One shaft carries everything that turns in a 600 W servo motor, at up to 6,000 rpm. Stations are in mm behind the mounting face. The output end is 14 h6 from -30, with a 5 x 5 x 14 key centred at -21 and an M5 thread 8 deep. Then come a collar (15 bore, -2 to 1), a bearing (15 bore, 1 to 12), the rotor core with its end rings (16 bore, 17 to 87.3, key 5 x 5 x 56 at 52.2), a brake hub (14 bore, 133.3 to 138.5, key 3 x 3 x 6 at 135) and a bearing (12 bore, 139 to 147). An encoder hub of 8 bore starts at 147.8 and is drawn by an M3 screw against a shim at 151. A fixed brake part (17 bore) spans 100 to 129. Loads are 245 N across at -21, 74 N along, and 6.69 Nm. Yearly need: 20,000.

Parts go on from both ends, so the diameters rise from each end to one shoulder of 19 mm, between stations 12 and 17. The front bearing rests on its front face, the rotor core on its rear face.

I turn the shaft from C45 bar, mill the keyseats and grind the seats between centres. Grooves 0.8 mm wide and 0.2 mm deep let the wheel run out beside the shoulders. Plain tapped holes would give the centres no true seat: in a 90° chamfer 0.3 mm wide, a 60° centre bears only on the edge of the thread. So both holes have a 60° countersink, 6.5 mm across at the M5 end and 4 mm at the M3 end, cut ahead of the grinding. They take the first 1.3 mm of the M5 thread and 0.9 mm of the M3 thread. The shim's bore is 4 mm too, so it keeps its whole seat on the shaft's end.

Bending is highest at the front bearing: about 6.5 Nm on the 14.6 mm groove gives 21 MPa. Past the tapped hole, the output keyseat leaves a round core of 11 mm, where 6.69 Nm gives 26 MPa in shear. C45 needs no hardening for that.

Bearing seats are 0.008 mm over size; core and brake hub seats 0.02 mm. Keyseats are 0.02 mm narrow, so the keys stay put.

From the core to the brake hub the shaft is 15.5 mm: 0.75 mm clear of the fixed brake part, and still a shoulder for the hub.

The part in CadQuery (millimetres):

```python
"""Shaft."""

from math import radians, tan
import cadquery as cq

LEAD_IN = 0.3
TAP_DRILL = {2.5: 2.05, 3: 2.5, 4: 3.3, 5: 4.2}
PITCH = {2: 0.4, 2.5: 0.45, 3: 0.5, 4: 0.7, 5: 0.8}
FRONT_BEARING, FRONT_BEARING_Z = (15, 35, 11, 21.4), 1  # 6202
REAR_BEARING, REAR_BEARING_Z = (12, 28, 8, 17.1), 139  # 6001
CLIP_Z = FRONT_BEARING_Z + FRONT_BEARING[2]
SHEET, SHEETS = 0.35, 178
STACK_Z, STACK_L = 21, SHEET * SHEETS
CORE_BORE = 16
CORE_KEY = (5, 5, 56)
KEY_GRIP = 0.02
ROW_L = STACK_L / 2
BALANCE_T = 4
SHAFT_D, SHAFT_TIP_Z, TIP_THREAD, TIP_THREAD_L = 13.995, -30, 5, 8  # 14 h6, tapped M5
KEY = (5, 5, 14)
KEY_SEAT = 3
KEY_Z = -21
COLLAR_Z = -2
SHOULDER_D, NECK_D, PRESS, BEARING_PRESS, RELIEF_W, RELIEF_DEPTH = 19, 15.5, 0.02, 0.008, 0.8, 0.2
CORE_SEAT_Z, CORE_SEAT_END_Z = STACK_Z - BALANCE_T, STACK_Z + STACK_L + BALANCE_T + 0.5
STUB_D, STUB_Z, SHAFT_END_Z, STUB_THREAD_L = 8.015, 147.3, 151, 7.5
TIP_CENTRE_D, STUB_CENTRE_D = 6.5, 4  # 60 degree seats for the grinding centres; the rear one is as wide as the shim's bore
YOKE_Z = 100
YOKE_L = 29
AIR_GAP = 0.2
ARMATURE_T = 3.8
POLE_Z = YOKE_Z + YOKE_L
ARMATURE_Z = POLE_Z + AIR_GAP
DISC_Z = ARMATURE_Z + ARMATURE_T
HUB_Z = DISC_Z + 0.3
HUB_BORE = 14
HUB_KEY = (3, 3, 6)
HUB_KEY_Z = HUB_Z + 1.7
HUB_KEY_SEAT = 1.8


def slope(angle, length):
    return tan(radians(angle)) * length


def turned(points):
    """A solid of (radius, z) points revolved about Z."""
    return cq.Workplane("XZ").polyline(points).close().revolve(360, (0, 0), (0, 1))


def drilled_depth(d, thread):
    return thread + 4 * PITCH[d]


def blind_thread(d, thread):
    """A tapped hole below z = 0, with the rest of its drilled hole."""
    r, deep = TAP_DRILL[d] / 2, drilled_depth(d, thread)
    return turned([(0, 0), (d / 2, 0), (d / 2, -thread), (r, -thread), (r, -deep), (0, -deep - slope(31, r))])


def centre_seat(d):
    """A 60 degree seat below z = 0."""
    return turned([(0, 0), (d / 2, 0), (0, -slope(60, d / 2))])


def shaft_steps():
    """Diameter and rear end of each step, from the tip."""
    return [(SHAFT_D, COLLAR_Z), (FRONT_BEARING[0] + BEARING_PRESS, CLIP_Z), (SHOULDER_D, CORE_SEAT_Z), (CORE_BORE + PRESS, CORE_SEAT_END_Z),
            (NECK_D, HUB_Z), (HUB_BORE + PRESS, REAR_BEARING_Z), (REAR_BEARING[0] + BEARING_PRESS, STUB_Z), (STUB_D, SHAFT_END_Z)]


def shaft_profile(steps):
    """(radius, z) from tip to end, with a lead-in on every outer corner."""
    points = [(steps[0][0] / 2 - 0.5, SHAFT_TIP_Z), (steps[0][0] / 2, SHAFT_TIP_Z + 0.5)]
    for (d, z), (following, _) in zip(steps, steps[1:]):
        step = abs(d - following) / 2
        edge = min(LEAD_IN, step - 0.45)
        if step < 0.55:
            points += [(d / 2, z), (following / 2, z + 0.5)] if following > d else [(d / 2, z - 0.5), (following / 2, z)]
        elif following > d:
            points += [(d / 2, z), (following / 2 - edge, z), (following / 2, z + edge)]
        else:
            points += [(d / 2, z - edge), (d / 2 - edge, z), (following / 2, z)]
    return points + [(steps[-1][0] / 2, SHAFT_END_Z - LEAD_IN), (steps[-1][0] / 2 - LEAD_IN, SHAFT_END_Z)]


RELIEFS = [(FRONT_BEARING[0], CLIP_Z - RELIEF_W), (CORE_BORE, CORE_SEAT_Z), (HUB_BORE, HUB_Z), (REAR_BEARING[0], REAR_BEARING_Z)]  # journal, front edge
KEY_SEATS = [(KEY, SHAFT_D / 2 - KEY_SEAT, KEY_Z), (CORE_KEY, CORE_BORE / 2 - KEY_SEAT, STACK_Z + ROW_L),
             (HUB_KEY, HUB_BORE / 2 - HUB_KEY_SEAT, HUB_KEY_Z)]  # key, floor, middle


def make_shaft():
    shaft = turned([(0, SHAFT_TIP_Z), *shaft_profile(shaft_steps()), (0, SHAFT_END_Z)])
    for d, z in RELIEFS:
        shaft = shaft.cut(
            cq.Workplane("XY", origin=(0, 0, z)).circle(SHOULDER_D / 2).circle(d / 2 - RELIEF_DEPTH).extrude(RELIEF_W)
        )
    for (width, height, length), floor, z in KEY_SEATS:
        shaft = shaft.cut(
            cq.Workplane("YZ", origin=(floor, 0, z)).slot2D(length, width - KEY_GRIP, 90).extrude(height)
        )
    for tool in (blind_thread(TIP_THREAD, TIP_THREAD_L), centre_seat(TIP_CENTRE_D)):
        shaft = shaft.cut(tool.rotate((0, 0, 0), (1, 0, 0), 180).translate((0, 0, SHAFT_TIP_Z)))
    for tool in (blind_thread(3, STUB_THREAD_L), centre_seat(STUB_CENTRE_D)):
        shaft = shaft.cut(tool.translate((0, 0, SHAFT_END_Z)))
    return shaft


result = make_shaft()
```
